This pin joins a fork at the end of a motion platform's leg to the eye of a swivel. Measured from the middle of the joint along the pin, the fork's ears reach from 11.1 to 20 mm on each side and are bored 10 mm. In the eye, two PTFE-lined bronze bushes of 10 mm bore carry the load from 2 to 11 mm on each side. The leg pushes or pulls with up to 4,320 N, varying with every wave, while the eye rocks up to 60 degrees one way and 27 the other. A fitter must be able to draw the pin with hand tools when he changes a leg. The workshop is dusty. Yearly need: 240.

Bending decides the pin. Each ear gives 2,160 N at 15.55 mm from the middle and each bush takes it at 6.5, so the moment is 2,160 x 9.05 = 19,500 N mm. On a 9.97 mm pin that is 201 MPa; shear is only 28 MPa.

Stainless 420 is turned, hardened and ground. Hardening gives strength for the varying load, and the ground surface suits the PTFE lining.

The diameter is 0.03 under the 10 mm bores, so the pin slides out by hand. A 14 mm head, 2 mm thick, stops it on one side. On the other, an 8 mm groove takes a standard E-clip, 0.2 mm beyond the fork, where it weakens no loaded section.

Under the head a short neck of 9.4 mm lets the grinding wheel run out. Overall the pin is 45.3 mm long, with 0.4 mm chamfers.

The part in build123d (millimetres):

```python
"""Lower cross pin."""

import math
from collections import namedtuple
from types import SimpleNamespace as Sizes
from build123d import *

CASTOR_H = 87
BASE_T = 15
DECK_T = 20
LOWER_GAP, UPPER_GAP = 518, 390  # between the discs, parked
BASE_TOP = CASTOR_H + BASE_T
BLUE_Z = BASE_TOP + LOWER_GAP
RED_TOP = BLUE_Z + 2 * DECK_T
TABLE_Z = RED_TOP + UPPER_GAP
FOOT_BEARINGS = (-90, 30, 150)  # the heads lie 60 degrees to each side
PANEL_BEARING = -30
SIDE_PLAY = 0.1  # each side of an eye in its fork
BUSH_FLANGE = 1
COVER_GAP = 0.5  # the cover's spigot, not its rim, bears on the bearings
GREASE_AHEAD = 20
LOWER = Sizes(
    name="Lower", floor=BASE_TOP, ceiling=BLUE_Z, foot_r=480, head_r=408, pair=52,
    # joint block and cover
    axis_h=27, reach=37, block_w=50, block_len=66, block_edge=7, block_nose=(48, 14, 1.5), flange_w=82, flange_t=8,
    bolt=6, bolt_len=20, bolt_x=33, bolt_z=(22, 40, 58), cover_t=4, cover_screw=4, cover_screw_len=12, cover_pitch=35,
    # under the block two dowels (diameter, length, in the disc); inside it two 30203 taper roller bearings, back to back
    dowel=(6, 16, 10), dowel_x=19,
    swivel_bearing=(17, 40, 13.25), ring_widths=(12, 11), bearing_edge=1, seat_fillet=0.8, wall=2, lip=3, lip_d=37, spacer_bore=34, spacer_len=26, swivel_nut=(17, 1),
    # the shaft's end behind the bearings; lock nut KM3 (outside, face, height, slot) on a tab washer MB3 (outside, tabs)
    swivel_end=10, km_size=3, km=(28, 24, 5, 4), tab_washer=(32, 11), support_ring=(),
    # eye, pin and forks
    eye_d=26, eye_end=18, eye_w=20, neck_d=22, pin_d=10, bush_d=12, bush_flange_d=18, bush_len=9, pin_head=(14, 2), pin_clip=8,
    fork_w=40, ear_r=14, throat=22, plate_z=30, plate_t=8, clevis_nut=("ISO4035", 8), clevis_throat=34, clevis_edge=6,
    foot_swing=(60, 24), foot_tilt=(26, 27), head_swing=(60, 39), head_tilt=(27, 60),  # free degrees: upright and flat; toward the block and away
    # posts, 60 frame motor and housing
    posts=[(43 * math.cos(math.radians(a)), 43 * math.sin(math.radians(a))) for a in range(0, 360, 60)],
    post_d=8, post_thread=6, stud_len=10, post_key=(3, 3),
    motor_w=60, motor_len=126, motor_pilot=50, motor_pcd=70, motor_shaft=(14, 30), motor_screw=5, motor_screw_len=16,
    motor_flange=8, motor_relief=11, rotor=(30, 46), plug=(20, 22, 16), plug_z=(70, 118),
    housing_z=172, housing_d=98, housing_waist=(26, 36), housing_top_d=86, housing_seam=(38, 1.1, 0.5), barrel_z=237, spigot_len=13,
    # coupling, screw and its two 7201
    chamber_d=42, coupling=(32, 28), coupling_z=187.5, journal_d=10, clamp_screw=(11, 3.5), access=8,
    screw_bearing=(12, 32, 10), bearing_z=224, shoulder=(27.5, 3), ring_thread=36, ring_relief=2,
    screw_d=16, lead=5, nut=12, collar=(), screw_flats=(13, 8), tip=(8, 8), tip_clip=6, ball_nut=(32.5, 30), nose=(26, 1.5, 12),
    # the screw's lock nut (flats, height), its round face, and its set screw (from the face; angle, on the leg's inner side)
    screw_nut=(19, 8), nut_face=(17, 2), nut_screw_z=5.5, key_angle=-60,
    # piston and rod; the controller's stroke ends an overrun short of each buffer
    stroke=180, overrun=3, buffer=(48, 29, 3), piston_d=49, piston_len=58, piston_flats=(46, 12), band=(1.5, 15), band_gap=12, piston_screw=(5, 6, 25),
    rod_d=28, rod_bore=20, rod_thread=26, rod_end_z=522, plug_thread=(22, 1.5, 16), plug_collar=5, plug_flats=24, stud=(16, 1.5), stud_end_z=551,
    # barrel and front cap
    barrel_d=60, bore=50, register=51, cap_z=510, cap_t=10, cap_d=86, gland_d=36, bush_press=0.06, wiper_t=5, cap_lip=2,
    ties=[(36.5 * math.cos(math.radians(a)), 36.5 * math.sin(math.radians(a))) for a in range(30, 390, 60)], tie=6, tie_out=5.5, tie_thread=14,
    # 400 W at 3000 rpm
    watts=400, torque=1.27, brake=1.5, motor_grams=(1250, 350), cable_d=(7.5, 5),
    # motor's and encoder's lead: height in the duct; two points of its arch (out, across, up) and the radius at which it drops; where it turns in the cabinet
    duct_z=(15, 27), loops=([(389, 57, 113), (405, 31, 101), 462], [(410, 52, 78), (421, 35, 80), 452]), turn_rs=(205, 207),
)
UPPER = Sizes(
    name="Upper", floor=RED_TOP, ceiling=TABLE_Z, foot_r=357, head_r=238, pair=28,
    # joint block and cover
    axis_h=18, reach=20, block_w=34, block_len=37, block_edge=3, block_nose=(33, 5, 1.5), flange_w=54, flange_t=5,
    bolt=4, bolt_len=12, bolt_x=22, bolt_z=(11, 31), cover_t=3, cover_screw=3, cover_screw_len=10, cover_pitch=25,
    # under the block two dowels; inside it two sealed 7001 angular contact bearings, back to back
    dowel=(4, 10, 6), dowel_x=13,
    swivel_bearing=(12, 28, 8), ring_widths=(8, 8), bearing_edge=0.3, seat_fillet=0.2, wall=0, lip=2, lip_d=24, spacer_bore=24, spacer_len=12, swivel_nut=(10, 0.75),
    # lock nut KM0 on a tab washer MB0, and under that a DIN 988 ring (outside, thickness) that covers the bearing's face
    swivel_end=7, km_size=0, km=(18, 13.5, 4, 3), tab_washer=(21, 9), support_ring=(16, 1.2),
    # eye, pin and forks
    eye_d=18, eye_end=13, eye_w=12, neck_d=15, pin_d=6, bush_d=8, bush_flange_d=12, bush_len=4, pin_head=(9, 1.5), pin_clip=5,
    fork_w=24, ear_r=8, throat=16, plate_z=22, plate_t=6, clevis_nut=("ISO4032", 6.8), clevis_throat=17, clevis_edge=3,
    foot_swing=(60, 29), foot_tilt=(36, 32), head_swing=(60, 44), head_tilt=(30, 60),
    # posts, 40 frame motor and housing
    posts=[(x, y) for x in (-24, 24) for y in (-11, 11)], post_d=6, post_thread=4, stud_len=8, post_key=(2, 2),
    motor_w=40, motor_len=116, motor_pilot=30, motor_pcd=46, motor_shaft=(8, 25), motor_screw=4, motor_screw_len=12,
    motor_flange=5, motor_relief=8, rotor=(20, 28), plug=(14, 14, 12), plug_z=(56, 96),
    housing_z=152, housing_l=56, housing_w=42, housing_waist=(18, 30), housing_edge=1.5, housing_flutes=(10, 14, 4, 1.5), plate_corner=8, barrel_z=205, spigot_len=7,
    # coupling, screw and its two 708
    chamber_d=24, coupling=(20, 19), coupling_z=166, journal_d=6, clamp_screw=(6.5, 2.5), access=6,
    screw_bearing=(8, 22, 7), bearing_z=192, shoulder=(19.5, 3), ring_thread=24, ring_relief=1.6,
    screw_d=10, lead=4, nut=8, collar=(12, 3), screw_flats=(8, 6), tip=(5, 5), tip_clip=4, ball_nut=(21, 25), nose=(18, 1, 8),
    screw_nut=(14, 6.5), nut_face=(13, 1.5), nut_screw_z=4, key_angle=-90,
    # piston and rod
    stroke=125, overrun=2, buffer=(27, 17, 2), piston_d=27.2, piston_len=44, piston_flats=(24, 8), band=(1.5, 9.7), band_gap=6, piston_screw=(3, 3, 20),
    rod_d=16, rod_bore=11, rod_thread=15, rod_end_z=405, plug_thread=(12, 1, 10), plug_collar=4, plug_flats=14, stud=(8, 1), stud_end_z=426,
    # extruded barrel and front cap
    barrel_w=36, barrel_edge=2.5, barrel_groove=(6, 2.5, 1.2), bore=28, register=29, cap_z=397, cap_t=6, gland_d=22, bush_press=0.05, wiper_t=3.5, cap_lip=1.5,
    ties=[(x, y) for x in (-13, 13) for y in (-13, 13)], tie=4, tie_out=4.5, tie_thread=10,
    # 100 W at 3000 rpm
    watts=100, torque=0.32, brake=0.35, motor_grams=(520, 110), cable_d=(6.5, 4),
    duct_z=(17, 8), loops=([(287, 36, 87), (292, 24, 81), 310], [(307, 25, 54), (315, 15, 46), 321]), turn_rs=(204, 230),
)
SCREW_EFFICIENCY = 0.9
CLIP = {4: (9, 0.7), 5: (11, 0.7), 6: (12, 0.7), 8: (16, 1)}  # DIN 6799 by groove: outside, thickness
CLIP_GROOVE = {0.7: 0.8, 1: 1.1}


def polar(bearing, r, t=0.0, z=0.0):
    """The point r out along a bearing and t to its left."""
    return Vector(r, t, z).rotate(Axis.Z, bearing)


def circle_of(r, count, first=0):
    return [tuple(polar(first + 360 * k / count, r))[:2] for k in range(count)]


def relief_w(pitch):
    return {0.7: 1.3, 0.75: 1.5, 1: 2, 1.5: 2.5}[pitch]


def frame(origin, x_dir, z_dir):
    return Plane(origin, x_dir=x_dir, z_dir=z_dir).location


class End:
    """One universal joint: a radial swivel in a block and a cross pin. fork points from its centre into the leg."""

    def __init__(self, centre, axis, up, fork, to_partner):
        self.centre, self.axis, self.up, self.fork = centre, axis, up, fork
        across = axis.cross(fork).normalized()
        self.across = across
        self.pin_way = across if across.dot(to_partner) > 0 else -across
        self.block = frame(centre, up.cross(axis), axis)
        self.swivel = frame(centre, across, axis)
        self.pin = frame(centre, fork.cross(self.pin_way), self.pin_way)


class Leg:
    def __init__(self, s, bearing, side):
        self.bearing, self.side = bearing, side
        top = bearing + 60 * side
        foot = polar(bearing, s.foot_r, side * s.pair, s.floor + s.axis_h)
        head = polar(top, s.head_r, -side * s.pair, s.ceiling - s.axis_h)
        self.length, self.way = (head - foot).length, (head - foot).normalized()
        self.foot = End(foot, polar(bearing, 1), Vector(0, 0, 1), self.way, polar(bearing, 0, -side))
        self.head = End(head, polar(top, -1), Vector(0, 0, -1), -self.way, polar(top, 0, side))
        self.cylinder = frame(foot, self.foot.across, self.way)
        self.rod = frame(foot, self.head.across, self.way)


for s in (LOWER, UPPER):
    s.legs = [Leg(s, bearing, side) for bearing in FOOT_BEARINGS for side in (-1, 1)]
    s.ends = [end for leg in s.legs for end in (leg.foot, leg.head)]
    s.length = s.legs[0].length
    s.gap = s.eye_w + 2 * (BUSH_FLANGE + SIDE_PLAY)
    s.seat_z, s.seat_len = s.reach + s.wall + s.lip, 2 * s.ring_widths[1] + s.spacer_len  # of the swivel's outer rings, from the joint's centre
    s.neck_z = s.seat_z + s.ring_widths[1] - s.swivel_bearing[2]
    s.swivel_nut_z = s.neck_z + 2 * s.swivel_bearing[2] + s.spacer_len
    s.tab_z = s.swivel_nut_z + (s.support_ring[1] if s.support_ring else 0)
    s.cover_z = s.reach + s.block_len + COVER_GAP
    s.cover_spigot = s.cover_z - s.seat_z - s.seat_len
    s.block_screws = [(x, z) for x in (-s.bolt_x, s.bolt_x) for z in s.bolt_z]
    s.block_dowels = [(x, sum(s.bolt_z) / len(s.bolt_z)) for x in (-s.dowel_x, s.dowel_x)]
    s.housing_len = s.barrel_z - s.housing_z
    s.access_x, s.access_z = s.clamp_screw[0], s.coupling_z + s.coupling[1] - s.clamp_screw[1]
    s.key_r, s.key_z = (s.housing_top_d if s is LOWER else s.housing_w) / 2, s.bearing_z - s.nut_screw_z
    s.ring_z = s.bearing_z + 2 * s.screw_bearing[2]
    s.buffer_z = s.barrel_z + s.spigot_len
    s.piston_z = s.buffer_z + s.buffer[2] + s.overrun
    s.nut_z = s.piston_z + 0.5
    s.piston_top = s.piston_z + s.piston_len
    s.rod_z = s.nut_z + s.ball_nut[1] + s.nose[2] + relief_w(s.nose[1])
    s.tip_z = s.rod_z + s.stroke + s.overrun
    s.gland_z = s.piston_top + s.stroke + s.overrun + s.buffer[2]
    s.grease_z = s.piston_top + GREASE_AHEAD
    s.barrel_skin = s.barrel_d / 2 if s is LOWER else s.barrel_w / 2
    s.cap_top = s.cap_z + s.cap_t
    s.wiper_z = s.cap_top - s.cap_lip - s.wiper_t
    s.clevis_z = s.rod_end_z + s.plug_collar + s.clevis_nut[1]
    s.post_z = s.plate_z + s.plate_t
    s.tie_z = s.barrel_z - 2 * s.tie
    s.motor_holes = circle_of(s.motor_pcd / 2, 4, 45)
    s.thrust = round(s.torque * 2000 * math.pi * SCREW_EFFICIENCY / s.lead, -1)
    s.cabinet = Pos(0, 0, s.floor) * Rot(0, 0, PANEL_BEARING)
Step = namedtuple("Step", "d to edge", defaults=(0.3,))  # a turned diameter (or a taper's two) up to the height "to"


def is_groove(steps, k, sign):
    """A narrow recess between two steps. sign: 1 outside, -1 in a bore."""
    if not 0 < k < len(steps) - 1 or any(isinstance(step.d, tuple) for step in steps[k - 1:k + 2]):
        return False
    return all(sign * (steps[j].d - steps[k].d) > 0 for j in (k - 1, k + 1))


def contour(steps, start, sign):
    """The points (r, z) of a turned outline, with a chamfer on each proud corner but those of grooves."""
    ends = [step.d if isinstance(step.d, tuple) else (step.d, step.d) for step in steps]
    points, z = [], start
    for k, step in enumerate(steps):
        for j, height, way, d in ((k - 1, z, 1, ends[k][0]), (k + 1, step.to, -1, ends[k][1])):
            inner = 0 <= j < len(steps)
            rise = sign * (d - ends[j][way > 0]) / 2 if inner else math.inf
            edge = min(step.edge, rise) if rise > 0 and not (inner and is_groove(steps, j, sign)) else 0
            corner = [(d / 2 - sign * edge, height), (d / 2, height + way * edge)] if edge else [(d / 2, height)]
            points += corner[::way]
        z = step.to
    return [p for k, p in enumerate(points) if k == 0 or math.dist(p, points[k - 1]) > 1e-6]


Turned = namedtuple("Turned", "outside inside start", defaults=((), 0))


def half_section(shape):
    """The sketch that is revolved about Z."""
    outer = contour(shape.outside, shape.start, 1)
    inner = contour(shape.inside, shape.start, -1) if shape.inside else [(0, shape.start), (0, outer[-1][1])]
    with BuildSketch(Plane.XZ) as section:
        Polygon(*outer, *inner[::-1], align=None)
    return section.sketch


def pin_shape(s):
    """From its head toward the clip; z = 0 is under the head, where a relief lets the wheel run out."""
    groove = s.fork_w + 0.2
    groove_end = groove + CLIP_GROOVE[CLIP[s.pin_clip][1]]
    d = s.pin_d - 0.03
    return Turned([Step(s.pin_head[0], 0, 0.4), Step(s.pin_d - 0.6, 0.8), Step(d, groove), Step(s.pin_clip, groove_end), Step(d, groove_end + 2, 0.4)], start=-s.pin_head[1])


def up(z):
    return Pos(0, 0, z)


shape = pin_shape(LOWER)

with BuildPart() as piece:
    revolve(half_section(shape), Axis.Z)

result = piece.part
```
